A UV lamp's light has to be gathered into a fibre bundle. This part carries the lenses and the filter between the two, on one axis.

Datum: the underside of the lamp's housing, on the light's axis.
- The housing has an M20 x 1 female thread, 9 deep, from that face upwards.
- Optics, from below: a filter 12.7 x 3, a lens, a spacer 5 long, a lens. Each lens is 12.7 across and 2.5 thick at the edge of the clear aperture. A retaining ring with a 0.535-40 thread, 13.6 across and 2 thick, closes the stack.
- The filter's lower face lies 10 below the datum.
- Clear aperture: 11.
- The fibre's adapter has a 1/4-36 male thread, 4 long; its shoulder seats 21 below the datum.
- It is screwed in by hand and sits in warm air beside a 30 W lamp.
- Stray light should be absorbed.

200 a year.

Everything lies on one axis, so it is a turned part in 6061, anodised black against stray light. The lens bore and the 11 mm aperture are bored from the same end, which keeps the optics in line.

The body is 24 mm across and 21 long below the housing, which gives fingers a grip and a shoulder to seat on. Above it stands a 7 mm nose with the M20 x 1 thread. A 2 mm relief behind the thread lets the shoulder close fully.

The lens bore is 12.95 mm, 0.25 over the lenses, so they drop in without jamming. It ends in a step 10 below the shoulder, where the filter sits. The stack is 13 mm high and ends 3 above the shoulder. The bore for the retaining ring begins at 2, so the ring always meets the lens before it runs out of thread. The lowest 5 mm takes the fibre adapter.

The part in FreeCAD (millimetres):

```python
"""Coupler."""

import FreeCAD as App
import Part
from FreeCAD import Vector

COUPLER_D = 24
COUPLER_L = 21
COUPLER_THREAD = 20
COUPLER_NOSE = 7
OPTIC_SEAT = -10
APERTURE = 11
SMA_D = 6.35
RING_D = 13.6
COUPLER_OUTSIDE = [(COUPLER_D / 2, -COUPLER_L), (COUPLER_D / 2, 0), (9.3, 0), (9.3, 2), (COUPLER_THREAD / 2, 2), (COUPLER_THREAD / 2, COUPLER_NOSE - 0.7), (9.3, COUPLER_NOSE)]
COUPLER_INSIDE = [(RING_D / 2, COUPLER_NOSE), (RING_D / 2, 2), (6.475, 2), (6.475, OPTIC_SEAT), (APERTURE / 2, OPTIC_SEAT), (APERTURE / 2, 5 - COUPLER_L), (SMA_D / 2, 5 - COUPLER_L), (SMA_D / 2, -COUPLER_L)]
profile = COUPLER_OUTSIDE + COUPLER_INSIDE

points = [Vector(r, 0, z) for r, z in profile]
face = Part.Face(Part.makePolygon(points + points[:1]))

result = face.revolve(Vector(0, 0, 0), Vector(0, 0, 1), 360)
Part.show(result)
```
